- One of two upright plates joining the top of a vacuum gripper to the feet above its suction pad, 245 mm lower.
- Datum: the middle of the plate's top edge.
- Above: a plate 216 mm deep. Below: a foot 136 mm deep. Both are welded on.
- Sheet covers close front and back down to 197 mm; their M4 screws sit at ±96 mm, 22 and 112 mm down.
- One plate carries a valve: two M4 x 40 screws through its 32 mm body, at 19 and 53 mm, 82 mm down. The other carries a circuit board on four M3 standoffs with 6 mm threads, at -58 and +8 mm, 72 and 118 mm down.
- Load: up to 600 N across the plate if the arm hits its end stop.
- Rides on the arm's tip, so mass counts.
- Two per robot, 120 a year.

Every kilogram here rides on the arm's tip, so the plate is aluminium 6061, laser-cut, with its threads tapped after welding. Their core holes, 2.5 mm for M3 and 3.3 mm for M4, are too small for a laser to cut cleanly through 8 mm, so they are drilled. Both plates get the holes for valve and board. That makes one part instead of two, for six spare holes to drill per robot.

It is 8 mm thick because the valve's screws enter by 8 mm and the standoffs by 6; no nuts are needed behind the covers. Held at both ends, it bends by 600 N x 0.1225 m = 74 N m. At the narrow foot that is about 54 MPa, roughly half of what the alloy keeps beside a weld.

The plate is 216 mm wide down to the covers' lower edge at 197 mm. There it steps in to 168 mm and tapers to 128 mm, so it stands on the foot with 4 mm left each side for the weld. A 30 mm hole lies 145 mm down.

The part in build123d (millimetres):

```python
"""Tool side. Both sides have the holes of the valve and of the board."""

from build123d import *

DOWN = (Align.CENTER, Align.CENTER, Align.MAX)
CUT = Mode.SUBTRACT


def corners(a, b, about=(0, 0)):
    return [(about[0] + i * a, about[1] + j * b) for i in (-1, 1) for j in (-1, 1)]


def on_x(points, x, way=1):
    return [Plane((x, y, z), x_dir=(0, 1, 0), z_dir=(way, 0, 0)).location for y, z in points]


TOP_D = 216
SIDE_T, SIDE_H, SIDE_FOOT, SIDE_KINK, SIDE_WAIST, SIDE_HOLE, SIDE_HOLE_AT = 8, 245, 128, 197, 20, 30, (45, -145)
COVER_SCREWS = [(96, z) for z in (-22, -112)]
VALVE_AT = (36, -82)
VALVE_SCREWS = [(-17, 0), (17, 0)]
BOARD_AT = (-25, -95)
BOARD_SCREWS = corners(33, 23)


def drilled(places, d, depth):
    with Locations(*places):
        Cylinder(d / 2, depth, align=DOWN, mode=CUT)


wide, foot = TOP_D / 2, SIDE_FOOT / 2
with BuildPart() as side:
    with BuildSketch(Plane.YZ):
        Polygon((-wide, 0), (-wide, -SIDE_KINK), (-foot - SIDE_WAIST, -SIDE_KINK), (-foot, -SIDE_H), (foot, -SIDE_H), (foot + SIDE_WAIST, -SIDE_KINK), (wide, -SIDE_KINK), (wide, 0), align=None)
        with Locations(SIDE_HOLE_AT):
            Circle(SIDE_HOLE / 2, mode=CUT)
    extrude(amount=SIDE_T / 2, both=True)
    drilled(on_x([(way * y, z) for y, z in COVER_SCREWS for way in (-1, 1)], SIDE_T / 2), 4, SIDE_T)
    drilled(on_x([(VALVE_AT[0] + y, VALVE_AT[1] + z) for y, z in VALVE_SCREWS], SIDE_T / 2), 4, SIDE_T)
    drilled(on_x(corners(*BOARD_SCREWS[-1], BOARD_AT), SIDE_T / 2), 3, SIDE_T)

result = side.part
```
